Please design the floor of a round delivery robot's frame; 1,000 a year, over wet-mopped floors. Origin at the robot's centre on the floor, y rearward, mm.

- Top face z 40. Shell: inner radius 222, lower edge z 34, M4 lugs (±45, ±206), (±185, ±100).
- Upright frame plates: tabs 3 × 14 at (±94.5, −63), (±94.5, 50); M5 feet (±108, −38), (±108, 30).
- M5 standoffs: (0, −127), (±33, −186), (0, 127), (0, 162).
- Sill roller: fork 23 × 44 hangs through at (0, −195), M4 at (±21, −182), (±21, −208), blows about 1.5 kN.
- Other M4 units on top: (±46, −60), (±46, 20), (±57, 58), and one that is itself tapped and is screwed on from below, (±9, 194).
- Tyres 165 × 45 at (±166.5, 0), axle z 82.5, moving 8 up and down. Axle screws at x ±110.5 and ±123.5, y ±12.5, reached from below.
- Castors sweep radius 53 about (±85, ±140). The rear pair tilts as the tyres move, which shifts it up to 6 fore and aft at this plate.

Everything that touches the floor passes through this plate, so nearly half of this flat disc is openings. Laser cutting makes them without a die. I use 4 mm S235: an M4 thread tapped straight into it has more than five turns, which serves the roller's fork, and powder coating deals with the wet.

The disc has a radius of 220, which leaves 2 mm to the shell. The tyre openings are 52 × 170, with 3.5 mm beside each tyre, and a 38 mm wide notch opens the way to the axle screws. Castor openings have a radius of 60 for the 53 mm sweep and the rear pair's shift of 6 mm. They break through the rim, where the circle alone would leave sharp horns, so a 76 mm wide mouth cuts those off. The roller's slot is 30 wide and open to the front.

Slots of 3.5 × 14.5 take the frame's tabs with 0.25 mm all round. Shell holes are 4.8 mm, to allow for scatter in moulded lugs. A 72 × 96 window saves 0.2 kg.

The model, in CadQuery:

```python
"""Bottom plate. Both drive wheels and all castors come out downward through it. Here z = 0 is its underside, 36 above the floor."""

import math
import cadquery as cq

SIDES = (-1, 1)
FRONT, REAR = SIDES
CLEAR = {2: 2.4, 3: 3.4, 4: 4.5, 5: 5.5, 6: 6.6}
CLEAR_COARSE = {3: 3.6, 4: 4.8}  # ISO 273 coarse, over the lugs of the moulded shells, whose shrinkage scatters


def both(x, y):
    return [(s * x, y) for s in SIDES]


def corners(x, y, about=(0, 0)):
    return [(about[0] + s * x, about[1] + e * y) for s in SIDES for e in SIDES]


FOOT_LUGS = [(45, 206), (185, 100)]  # lugs on the bottom plate
FRONT_POST_Y = -127
TRACK, TYRE_R, TYRE_W = 333, 82.5, 45
CASTER_X = 85
CASTER_Y = 140
HELPER_Y = -195
HELPER_W = 18
STEEL_T = 3
BASE_T = 4
BASE_R = 220
WEB_X = 93
FOOT_X = 108
FEET = [(-53, -23), (20, 40)]
TABS, TAB_PLAY = [(-70, -56), (43, 57)], 0.25  # the upright frame plates' tabs stand in slots of the bottom plate
TONGUE_YS = (-FRONT_POST_Y, 162)
FORK_STANDOFFS = both(33, HELPER_Y + 9)  # beside the sill roller's fork: they carry its load up into the frame
AXLE_WAY = (101, 38)  # notch beside each wheel, for the axle and its screws: from x, wide
CHEEK_T, CHEEK_X, CHEEK_HOLES = 2, HELPER_W / 2 + 0.5, both(13, 21)
CHEEK_L, CHEEK_BEND_R = 44, 3
FORK_SLOT = (2 * (CHEEK_X + CHEEK_T + CHEEK_BEND_R) + 1, 10)  # in the bottom plate: width, radius of its corners
BATTERY_Y = -20
CRADLE_HOLES = corners(46, 40, (0, BATTERY_Y))
CHOPPER_Y = 58
CHOPPER_HOLES = both(57, 0)
CARRIER_HOLES = both(9, 194)
FRAME_FEET = [p for ends in FEET for p in both(FOOT_X, sum(ends) / 2)]
FRONT_TONGUE, REAR_TONGUE = [(0, FRONT_POST_Y)] + FORK_STANDOFFS, [(0, y) for y in TONGUE_YS]
CHEEK_SCREWS = corners(*CHEEK_HOLES[1][::-1], (0, HELPER_Y))
CHOPPER_SCREWS = [(x, CHOPPER_Y) for x, _ in CHOPPER_HOLES]


def foot_lug_holes(side):
    return [p for x, y in FOOT_LUGS for p in both(x, side * y)]


def rounded_opening(width, height, radius, spots):
    return cq.Workplane("XY").pushPoints(spots).rect(width, height).extrude(BASE_T).edges("|Z").fillet(radius)


plate = cq.Workplane("XY").circle(BASE_R).extrude(BASE_T)
for x, y in corners(CASTER_X, CASTER_Y):
    outward = cq.Plane(origin=(x, y, 0), xDir=(x, y, 0), normal=(0, 0, 1))
    plate = plate.cut(cq.Workplane(outward).circle(60).extrude(BASE_T).moveTo(40, 0).rect(80, 76).extrude(BASE_T))
fork_top = HELPER_Y + CHEEK_L / 2 + FORK_SLOT[1]
plate = plate.cut(rounded_opening(FORK_SLOT[0], 2 * CHEEK_L, FORK_SLOT[1], [(0, fork_top - CHEEK_L)]))
plate = (
    plate.edges("|Z")
    .filter(lambda e: abs(math.hypot(e.Center().x, e.Center().y) - BASE_R) < 0.01 and abs(e.Center().y) > 1)
    .fillet(3)
)

plate = (
    plate.cut(rounded_opening(TYRE_W + 7, 2 * TYRE_R + 5, 14, both(TRACK / 2, 0)))
    .cut(rounded_opening(TRACK / 2 - AXLE_WAY[0], AXLE_WAY[1], 5, both((AXLE_WAY[0] + TRACK / 2) / 2, 0)))
    .cut(rounded_opening(72, 96, 10, [(0, BATTERY_Y)]))
)
for start, end in TABS:
    plate = plate.cut(
        cq.Workplane("XY")
        .pushPoints(both(WEB_X + STEEL_T / 2, (start + end) / 2))
        .rect(STEEL_T + 2 * TAB_PLAY, end - start + 2 * TAB_PLAY)
        .extrude(BASE_T)
    )
for spots, d in ((FRAME_FEET + FRONT_TONGUE + REAR_TONGUE, CLEAR[5]), (foot_lug_holes(FRONT) + foot_lug_holes(REAR), CLEAR_COARSE[4]), (CARRIER_HOLES, CLEAR[4]),
                 (CHEEK_SCREWS + CRADLE_HOLES + CHOPPER_SCREWS, 4)):
    plate = plate.cut(cq.Workplane("XY").pushPoints(spots).circle(d / 2).extrude(BASE_T))

result = plate
```
